Closing the rear of a mine rover's body half, this part carries an M16 stop button 27 mm tall, an M12 switch 24 mm tall, an M12 vent, and an M12 charge socket whose stretch-on cover fits a 38 mm collar; 1.5 cm² of air holes must open with that cover. From the middle of the belly's underside, the 163 mm wide trough of 2 mm sheet ends 276 mm back, 264 at its floor, and leans forward 28° above 86 mm, round a 42 mm radius; its deck frame lies 137 mm up and ends at 246 mm, the lid's underside lies 146 mm up and ends at 245 mm, M4 screws rise through the floor at (±35, 255), M4 pegs come down at (±52, 237), and a block 54 mm square and 8 mm thick on the outer wall, in a channel 58 mm high that runs from wall to wall and reaches 264 mm back, is centred 245 mm back and 40 mm up. Ten a year must keep out dust and spray, and the 33 kg rover may back into a prop at 0.6 m/s.

Ten a year can't repay a mould, and the shape combines a curved shell, a sunk panel, a collar and ribs. Sintered PA12 makes all of it in one piece.

The shell is 4 mm thick. A lip enters the trough by 8 mm, with 0.5 mm of play for sealant, and pockets clear the block and the channel. Two bosses with M4 inserts stand on the floor and alone set the height. The upper two stay 1 mm below the deck frame, so the pegs locate the cap without bending it.

Button and switch sit on the slope in a panel sunk 1 mm. Three 5 mm ribs and a sill stand 28 mm proud of the slope; the button reaches 26 mm, so a prop meets the guard before the button. The guard is open at the top for a hand, and slots drain the sill. Its strength in a collision is still to be tested.

Eight 5.5 mm holes round the charge socket, inside the collar, give 1.9 cm². A 0.4 mm bead keeps the cover on.

The part in CadQuery (millimetres):

```python
"""Right tail cap. A prop or wall that the rover backs into meets the guard; a hand reaches stop button and switch from above.
The origin is the middle of the belly's underside; -y points back and z up."""

import math
import cadquery as cq

WHEEL_D = 280
WHEELBASE = 490
HALF_W = 163
HALF_L = 568
CLEARANCE = 100  # under the belly
SHEET = 2
TUB_H, EDGE_R, CHIN_R = 142, 8, 20
SHOULDER_Z, SHOULDER_R, SLOPE = 88, 50, 28  # nose and tail lean back above the shoulder
AXLE_Z = WHEEL_D / 2 - CLEARANCE
FRAME_T = 5
FRAME_L = 492
WINDOW = (135, 458)
GASKET_SET = 4
LID_Z = TUB_H + GASKET_SET
CAP_WALL = 4
CAP_LIP = 8
CAP_BOSS = (12, 8.5)
CAP_HOLE = 6.5
CAP_PLAY, CAP_HEADROOM = 0.5, 1  # sealant fills these: to the tub and at the seams; under the deck frame
CAP_TOP = TUB_H - FRAME_T - CAP_HEADROOM
CAP_TOP_SCREW, CAP_FLOOR_SCREW = (52, 237), (35, 255)  # (+-x, +-y)
PANEL_V, PANEL_SIZE, PANEL_SINK = 33, (138, 32), 1  # sunk switch panel on each tail
STOP_X, SWITCH_X, VENT_X = 36, -17, -54  # across that panel
GUARD_RIBS, GUARD_V, GUARD_H, GUARD_T = (-38, 4, 68), (11, 48), 28, 5  # sill and ribs that stand out beyond stop button and switch
GUARD_DRAIN = (14, 4)  # slots at the sill's root
PORT_X, PORT_Z, PORT_D, PORT_BORE = 10, 76, 38, 32  # charge port on each tail
PORT_OUT, PORT_IN, PORT_FLOOR, PORT_BEAD = 12, 10, 3, 0.4  # its collar's length outside and inside; the bead keeps the cover on
PORT_VENTS, PORT_VENT_D, PORT_VENT_PCD = 8, 5.5, 25  # 1.9 cm2 round the socket: the hull airs whenever it is charged
CLEAR = {3: 3.4, 4: 4.5, 5: 5.5, 8: 9, 12: 12.2, 16: 16.2}  # clearance holes by thread
AXLE_DOUBLER, AXLE_DOUBLER_R, AXLE_DOUBLER_T = 54, 8, 8
BEAM_T, BEAM_INSIDE, BEAM_REACH = 1.5, AXLE_DOUBLER + 1, 19  # channel round each gearmotor; reach: from the axle toward the end
UP = (True, True, False)
LEAN = math.tan(math.radians(SLOPE))
SLOPE_FACE = cq.Plane((0, -HALF_L / 2, SHOULDER_Z), (1, 0, 0), (0, -1, LEAN))
PORT_FACE = cq.Plane((PORT_X, -HALF_L / 2, PORT_Z), (1, 0, 0), (0, -1, 0))


def outline(corners):
    """A face through corners, which may be rounded."""
    sketch = cq.Sketch().face(cq.Wire.makePolygon([cq.Vector(c[0], c[1], 0) for c in corners], close=True))
    for u, v, size in (c for c in corners if len(c) == 3):
        sketch = sketch.reset().vertices(cq.selectors.NearestToPointSelector((u, v, 0))).fillet(size)
    return sketch.reset()


def side_view(inset, top):
    """The corners of a body half's side, drawn in by inset."""
    y, z = HALF_L / 2 - inset, SHOULDER_Z - inset * math.tan(math.radians(SLOPE / 2))
    tail = [(y, inset, CHIN_R - inset), (y, z, SHOULDER_R - inset), (y - (top - z) * LEAN, top)]
    return tail + [(-c[0], *c[1:]) for c in tail[::-1]]


def hull(inset, top):
    """The skin of a body half, drawn in by inset and cut off at top."""
    return (
        cq.Workplane("YZ", origin=(inset - HALF_W / 2, 0, 0))
        .placeSketch(outline(side_view(inset, TUB_H + 3 * EDGE_R)))
        .extrude(HALF_W - 2 * inset)
        .edges("not |X")
        .fillet(EDGE_R - inset)
        .cut(cq.Workplane().box(2 * HALF_W, 2 * HALF_L, HALF_W, centered=UP).translate((0, 0, top)))
    )


def midbody(inset, top):
    """All that lies between the seams of nose and tail, drawn in by inset."""
    return (
        cq.Workplane("YZ", origin=(-HALF_W, 0, 0))
        .placeSketch(outline(side_view(EDGE_R + inset, top)))
        .extrude(2 * HALF_W)
        .union(cq.Workplane().box(2 * HALF_W, HALF_L - 2 * (CHIN_R + inset), 2 * CHIN_R))
    )


def end_cap():
    """The rounded end of a half, with a lip that goes inside the tub. Two bosses are screwed to the floor, and they alone set its height;
    the upper two stand clear of the deck frame, and a headless screw, bottomed in each, pegs it in the frame without drawing it up."""
    top, boss_d, boss_h = CAP_TOP, *CAP_BOSS
    lip = hull(SHEET + CAP_PLAY, LID_Z).cut(midbody(CAP_LIP, top - 3))
    cap = (
        hull(0, LID_Z)
        .cut(midbody(-CAP_PLAY, LID_Z + 1))
        .union(lip)
        .cut(cq.Workplane().box(2 * HALF_W, FRAME_L + 2 * CAP_PLAY, 3 * FRAME_T, centered=UP).translate((0, 0, top)))
        .cut(hull(CAP_WALL, top - 3))
        .cut(cq.Workplane("XZ", origin=(0, -WINDOW[1] / 2 - 1, 0)).rect(2 * HALF_W, 2 * HALF_L).extrude(-HALF_L))
    )
    for at, z, way in ((CAP_FLOOR_SCREW, SHEET, 1), (CAP_TOP_SCREW, top, -1)):
        screws = cq.Workplane(origin=(0, 0, z)).pushPoints(cap_screws(at))
        boss = screws.circle(boss_d / 2).extrude(way * boss_h).edges("%CIRCLE").chamfer(0.8)
        bore = cq.Workplane(origin=(0, 0, z)).pushPoints(cap_screws(at)).circle(2.5).extrude(way * CAP_HOLE)  # M4 insert
        cap = cap.union(boss).cut(bore)
    wall, depth = HALF_W / 2 - SHEET, 2 * (AXLE_DOUBLER_T + 1)
    room = (  # room for doubler and axle beam, on either side
        cq.Workplane()
        .box(depth, AXLE_DOUBLER + 1, AXLE_DOUBLER + 1)
        .edges("|X")
        .fillet(AXLE_DOUBLER_R + 0.5)
        .union(cq.Workplane().box(depth, 2 * BEAM_REACH + 1, BEAM_INSIDE + 2 * BEAM_T + 1))
    )
    for x in (-wall, wall):
        cap = cap.cut(room.translate((x, -WHEELBASE / 2, AXLE_Z)))
    return cap


def charge_port():
    """The collar and floor round the charge socket; z = 0 is the floor's outer face"""
    r, bore, hole = PORT_D / 2, PORT_BORE / 2, CLEAR[12] / 2 + 0.1
    vents = (
        cq.Workplane(origin=(0, 0, -PORT_FLOOR - 1))
        .polarArray(PORT_VENT_PCD / 2, 45, 360, PORT_VENTS)
        .circle(PORT_VENT_D / 2)
        .extrude(PORT_FLOOR + 2)
    )
    return (
        cq.Workplane("XZ")
        .polyline([(hole, 0), (hole, -PORT_FLOOR), (bore, -PORT_FLOOR), (bore, -PORT_IN), (r, -PORT_IN), (r, PORT_OUT - 4), (r + PORT_BEAD, PORT_OUT - 3),
                   (r + PORT_BEAD, PORT_OUT - 1), (r + PORT_BEAD - 1, PORT_OUT), (bore + 0.5, PORT_OUT), (bore, PORT_OUT - 0.5), (bore, 0)])
        .close()
        .revolve(360, (0, 0, 0), (0, 1, 0))
        .cut(vents)
    )


def make_tail_cap(holes):
    """holes: (place across the switch panel, thread) of each fitting."""
    port = charge_port()
    panel = cq.Sketch().rect(*PANEL_SIZE).vertices().fillet(6).reset()
    cap = end_cap().cut(cq.Workplane(SLOPE_FACE).center(0, PANEL_V).placeSketch(panel).extrude(-PANEL_SINK))
    for x, thread in holes:
        cap = cap.cut(cq.Workplane(SLOPE_FACE).center(x, PANEL_V).circle(CLEAR[thread] / 2 + 0.1).extrude(-CAP_WALL - 1))
    opening = cq.Workplane(PORT_FACE).workplane(offset=-PORT_IN).circle(PORT_BORE / 2 + 1).extrude(2 * PORT_IN)
    return cap.cut(opening).union(cq.Workplane(obj=port.val().moved(cq.Location(PORT_FACE))))


def cap_screws(at):
    return [(-at[0], -at[1]), (at[0], -at[1])]


(low, high), root = GUARD_V, -PANEL_SINK - 1
sill = [(low, root), (low + GUARD_T, root), (low + GUARD_T, GUARD_H, 2), (low, GUARD_H, 2)]
guard = cq.Workplane("YZ", origin=(GUARD_RIBS[0], 0, 0)).placeSketch(outline(sill)).extrude(GUARD_RIBS[-1] - GUARD_RIBS[0])
rib = [(low, root), (high, root), (high, GUARD_H, 10), (low, GUARD_H, 2)]
for x in GUARD_RIBS:
    guard = guard.union(cq.Workplane("YZ", origin=(x - GUARD_T / 2, 0, 0)).placeSketch(outline(rib)).extrude(GUARD_T))
for x in (STOP_X, SWITCH_X):
    guard = guard.cut(cq.Workplane().box(GUARD_DRAIN[0], 3 * GUARD_T, GUARD_DRAIN[1] - root, centered=UP).translate((x, low, root)))

cap = make_tail_cap([(STOP_X, 16), (SWITCH_X, 12), (VENT_X, 12)])
result = cap.union(cq.Workplane(obj=guard.val().moved(cq.Location(SLOPE_FACE))))
```
